- Sits inside a canopy wall behind an intake grille. It lets air in, turns it upward and sends rain back out.
- Datum: the middle of the grille, on the wall's inner face.
- Grille: square holes over a field 296 wide and 229 high.
- Fixing points through the wall: ±161 sideways, at 71 below and 129 above the middle, for 4.8 mm screws.
- Other equipment: a foam lining on the wall begins 145 below the middle; cable glands, centred 68 behind the wall, reach up to 128 below the middle, and their cables run up behind the scoop; a stay passes 163 behind the wall.
- Air: about 0.16 m³/s, slower than 5 m/s, so that it doesn't carry drops along.
- No water may run down inside the wall.
- 1,200 a year; outdoor air, driving rain.

Rain that comes through the grille should land on a slope that leads it back to the wall. So the floor falls outward at 45° and meets the wall 116 below the middle, just under the lowest holes. Two cheeks, 296 apart inside, and an upright back make a chimney that is open at the top. Its mouth is 296 × 123, or 0.036 m², which gives 4.4 m/s.

The depth of 125 follows from the air: 5 m/s would need 108 inside, and 123 leaves some reserve. Lips 22 wide on both sides and at the bottom lie against the wall in sealant; the side lips have 3.8 mm pilot holes for the screws. I fold it from 2 mm DC01 and seam-weld the floor to the cheeks, since an open corner there would leak into the wall. Close to the wall the cheeks' bends curve away from the floor. With a bottom lip no wider than the floor, the gap at each end would grow from 0.3 to 4.3, too wide for the weld, and water would run down inside the wall there. So the bottom lip runs on under the side lips to their outer edges, 344 in all, and closes the wide part of both gaps. What is left, 0.3 to 0.8, is welded too, and so is the 0.3 between the lips, from behind, so that they lie flat in the sealant. The welded scoop is painted, since bare DC01 would rust in the rain. Laser and brake suit this shape without a press tool.

CAD program (CadQuery, mm):

```python
"""Air scoop. Behind each grille: its sloping floor, seam-welded to the cheeks, sheds rain and turns the air upward; its three lips are bedded in sealant. Built on its back: the origin lies on the back's outer face, level with the middle of the grille; y points up, and the wall's inner face is at z = 125."""

import math
import cadquery as cq

WELD_PLAY = 0.3
TAPPING_PILOT = 3.8  # for sheet-metal screws 4.8
SKIN = 2
BEND = 2 * SKIN  # outside radius of the canopy's folds
GRILLE_SCREWS = [(x, z) for x in (-161, 161) for z in (-71, 129)]
SCOOP_W, SCOOP_D, SCOOP_LOW, SCOOP_TOP, SCOOP_LIP = 300, 125, -118, 145, 22

knee, inner, sill = SCOOP_LOW + SCOOP_D, SCOOP_W / 2 - BEND, (SCOOP_LOW + SKIN, SCOOP_D - SKIN)
miter = SKIN * math.tan(math.radians(22.5))  # shift of the upper corner at a 45 degree fold
slant = SKIN / math.sqrt(2)  # the skin's thickness along y and z on the slope

# Back and cheeks, with the lips turned out
scoop = (
    cq.Workplane("XZ", origin=(0, SCOOP_TOP, 0))
    .moveTo(0, 0)
    .lineTo(inner, 0)
    .tangentArcPoint((BEND, BEND))
    .lineTo(SCOOP_W / 2, SCOOP_D - BEND)
    .tangentArcPoint((SKIN, SKIN))
    .lineTo(SCOOP_W / 2 + SCOOP_LIP, SCOOP_D - SKIN)
    .lineTo(SCOOP_W / 2 + SCOOP_LIP, SCOOP_D)
    .lineTo(SCOOP_W / 2 + SKIN, SCOOP_D)
    .tangentArcPoint((-BEND, -BEND))
    .lineTo(SCOOP_W / 2 - SKIN, BEND)
    .tangentArcPoint((-SKIN, -SKIN))
    .lineTo(0, SKIN)
    .close()
    .extrude(SCOOP_TOP - SCOOP_LOW)
    .mirror("YZ", union=True)
)

slope = (
    cq.Workplane("YZ")
    .polyline([
        (SCOOP_LOW, 0),
        (knee + BEND, 0),
        (knee + BEND, BEND + 1),
        (knee - 2 * BEND - 1, BEND + 1),
        (SCOOP_LOW, SCOOP_D - BEND),
    ])
    .close()
    .extrude(SCOOP_W, both=True)
)
scoop = scoop.cut(slope)

# Back, folded up at the knee
back = (
    cq.Workplane("YZ")
    .polyline([
        (knee - 2 * BEND, 2 * BEND),
        (knee, 0),
        (SCOOP_TOP, 0),
        (SCOOP_TOP, SKIN),
        (knee + miter, SKIN),
        (knee - 2 * BEND + slant, 2 * BEND + slant),
    ])
    .close()
    .extrude(inner, both=True)
    .edges(cq.selectors.NearestToPointSelector((0, knee, 0)))
    .fillet(BEND)
    .edges(cq.selectors.NearestToPointSelector((0, knee + miter, SKIN)))
    .fillet(SKIN)
)

# Sloping floor, with the lip at its sill
floor = (
    cq.Workplane("YZ")
    .polyline([
        (sill[0] - SCOOP_LIP, sill[1]),
        sill,
        (knee - BEND, BEND),
        (knee - BEND + slant, BEND + slant),
        (sill[0] + miter, SCOOP_D),
        (sill[0] - SCOOP_LIP, SCOOP_D),
    ])
    .close()
    .extrude(SCOOP_W / 2 - SKIN - WELD_PLAY, both=True)
    .edges(cq.selectors.NearestToPointSelector((0, *sill)))
    .fillet(SKIN)
    .edges(cq.selectors.NearestToPointSelector((0, sill[0] + miter, SCOOP_D)))
    .fillet(BEND)
)

# The bottom lip runs on under the side lips, and closes the corners where the cheeks' bends curve away from the floor
lip = cq.Workplane("XY", origin=(0, sill[0] - SCOOP_LIP, sill[1])).box(
    SCOOP_W + 2 * SCOOP_LIP, SCOOP_LIP - SKIN - WELD_PLAY, SKIN, centered=(True, False, False)
)

screws = (
    cq.Workplane("XY", origin=(0, 0, SCOOP_D))
    .pushPoints(GRILLE_SCREWS)
    .circle(TAPPING_PILOT / 2)
    .extrude(-SKIN)
)

result = scoop.union(back).union(floor).union(lip).cut(screws)
```
